A dosing tool squeezes a coating cartridge between two end plates; an actuator on the rear one pushes with up to 800 N. I want one design for both ends, 20 a year. Datum: the tool's middle line on its underside, x across, y up.

- Top and bottom plates leave the space from y = 8 to 114.
- Side plates lie at x = ±42. Their M4 screws enter at y = 25 and 97, 4 mm from your outer face.
- Front: the cartridge rests on your inner face, centred at (0, 47.7). Its 16 mm neck is plain for 8 mm, then threaded M16 for the mixer's cap. It is loaded from the -x side without taking the tool apart.
- Rear: the actuator has four M4 threads at x = ±22 and 17 mm above and below the same centre.

Resin will drip on it.

Both ends share one centre, so one plate can carry both patterns: a slot for the neck and four 4.5 mm holes for the actuator. Each end simply leaves the other's openings unused.

I cut it by laser from 8 mm aluminium, 84 x 106 mm. The thickness equals the neck's plain length, so on the bare plate the mixer's cap would have nothing to pull up: it would reach the end of the thread just as it meets the plate. In a sheet 0.1 mm thin the cartridge would stay 0.1 mm loose and could slide out by the open slot. So a 1 mm stainless steel washer, 17 x 30 mm, goes on the neck under the cap, which then has 1 mm of thread left to clamp the cartridge against the plate. The washer comes off with the cap at each change of cartridge and has to go back on with the next. It is a loose piece, so the model below is of the plate alone. The slot is 16.4 mm wide and runs from the centre out to x = -42, so the neck slides in from the side.

Taken as a beam between the side plates, with 800 N in the middle, the section through the slot's end has 800 x 84 / 4 = 16,800 N mm on (106 - 16.4) x 8² / 6 = 956 mm³, or 18 MPa. That is low for 6061-T6. Two M4 threads, 12 deep, in each side edge take the side plates' screws.

The model, in build123d:

```python
"""Doser end. The cartridge's neck slides into its slot from the side, and the mixer's cap clamps it there over a 1 mm washer."""

from build123d import *

DOWN = (Align.CENTER, Align.CENTER, Align.MAX)
CUT = Mode.SUBTRACT
SIDES = (1, -1)
CLEAR = {2: 2.4, 3: 3.4, 4: 4.5, 5: 5.5, 6: 6.6, 8: 9}


def facing(at, out):
    """A place whose z points along out."""
    return Plane(at, z_dir=out).location


def grid(xs, ys, z=0):
    return [Pos(x, y, z) for x in xs for y in ys]


def moved(frame, places):
    return [frame * place for place in places]


def holes(places, d, depth):
    with Locations(*places):
        Cylinder(d / 2, depth, align=DOWN, mode=CUT)


def block(x0, x1, y0, y1, z0, z1, mode=Mode.ADD):
    with Locations(((x0 + x1) / 2, (y0 + y1) / 2, (z0 + z1) / 2)):
        Box(abs(x1 - x0), abs(y1 - y0), abs(z1 - z0), mode=mode)


def outline(points, radius=0, plane=Plane.XY):
    """A sketch through these corners, rounded by radius."""
    with BuildSketch() as sketch:
        Polygon(*(points if area(points) > 0 else points[::-1]), align=None)
        if radius:
            fillet(sketch.vertices(), radius)
    return plane * sketch.sketch


def area(points):
    return sum(a[0] * b[1] - a[1] * b[0] for a, b in zip(points, points[1:] + points[:1])) / 2


def rectangle(x0, x1, y0, y1, radius=0, plane=Plane.XY):
    return outline([(x0, y0), (x1, y0), (x1, y1), (x0, y1)], radius, plane)


TOOL_T = 8


def edge_holes(half, ys):
    holes([facing((side * half, y, TOOL_T / 2), (side, 0, 0)) for side in SIDES for y in ys], 4, 12)


DOSER_HALF = 42
DOSER_H = 122
BARREL_X = 20
BARREL_D = 36
NECK_D = 16
BARREL_WALL = 1.5
CARTRIDGE_PLAY = 0.2
DOSER_AXIS = TOOL_T + CARTRIDGE_PLAY + BARREL_X + BARREL_D / 2 + BARREL_WALL
PUSHER_SCREWS = grid((-22, 22), (-17, 17))
DOSER_UP = (25, 97)

slot = NECK_D + 2 * CARTRIDGE_PLAY
with BuildPart() as end:
    extrude(rectangle(-DOSER_HALF, DOSER_HALF, TOOL_T, DOSER_H - TOOL_T), TOOL_T)
    holes([Pos(0, DOSER_AXIS, TOOL_T)], slot, TOOL_T)
    block(-DOSER_HALF, 0, DOSER_AXIS - slot / 2, DOSER_AXIS + slot / 2, 0, TOOL_T, CUT)
    holes(moved(Pos(0, DOSER_AXIS, TOOL_T), PUSHER_SCREWS), CLEAR[4], TOOL_T)
    edge_holes(DOSER_HALF, DOSER_UP)

result = end.part
```
